To load a panel machine, the operator slides heavy boards over bars that rise between the vacuum pods and then sink, setting the board down. Each bar rides on two air-lift rods, 16 mm thick, 670 mm apart and threaded M6 in their ends, which push with 290 N each; raised, the rod ends stand 9.5 mm below the pods' tops, and the feet of the pods come within 13 mm of the rods' centre line. The bar must not mark coated boards, must lift them clear even when it sags, and is needed 180 times a year.

Boards slide on this bar, so it should be smooth and hard-wearing without scratching them. Phenolic laminate is all of that and needs no coating. It is sawn from flat bar to 20 x 30 x 950 mm, and counterbored and rounded on the router. Square edges on the sliding face would score a coated board and catch its leading edge. So the face has a 10 mm radius at both ends, a 2 mm radius along both sides, which runs on down the corners of the ends, and a 0.5 mm chamfer round each counterbore.

A width of 20 mm leaves 3 mm to the pods' feet. The height of 30 mm brings the top 20 mm above the pods. If both lifts' 580 N bears at mid-span, the bending stress is 580 x 670 / 4 / 2970 = 33 N/mm², with the side radii taken off the section. The bar then sags about 12 mm, taking 7000 N/mm² for the laminate's modulus, and the board still clears the pods.

The ends run 130 and 150 mm past the lifts. Each M6 screw sits with its washer in a 13 mm counterbore, 10 mm deep, so its head lies over 2 mm below the sliding face. That leaves 20 mm of laminate under the washer.

The part in CadQuery (millimetres):

```python
"""Loading rail."""

import cadquery as cq

CLEARANCE = {3: 3.4, 4: 4.5, 5: 5.5, 6: 6.6, 8: 9, 10: 11, 12: 13.5, 16: 17.5}
WASHERS = {6: (6.4, 12, 1.6), 8: (8.4, 16, 1.6), 12: (13, 24, 2.5)}  # ISO 7089: bore, outside, thickness
LIFT_Y = (330, 1000)
LOADING_RAIL, LOADING_Y = (20, 30), (200, 1150)
SIDE_R, END_R, RIM_CHAMFER = 2, 10, 0.5  # edges of the sliding face, so that it neither scores nor catches a board
LOADING_SEAT = 20

w, h = LOADING_RAIL
result = (
    cq.Workplane("XY", origin=(0, LOADING_Y[0], 0))
    .box(w, LOADING_Y[1] - LOADING_Y[0], h, centered=(True, False, False))
    .edges("|X and >Z")
    .fillet(END_R)
    .edges("|Y and >Z")
    .fillet(SIDE_R)  # runs on round the ends and down their corners
    .faces(">Z")
    .workplane(origin=(0, 0, h))
    .pushPoints([(0, y) for y in LIFT_Y])
    .cboreHole(CLEARANCE[6], WASHERS[6][1] + 1, h - LOADING_SEAT)
    .edges("%CIRCLE and >Z")
    .chamfer(RIM_CHAMFER)  # the counterbores' rims
)
```
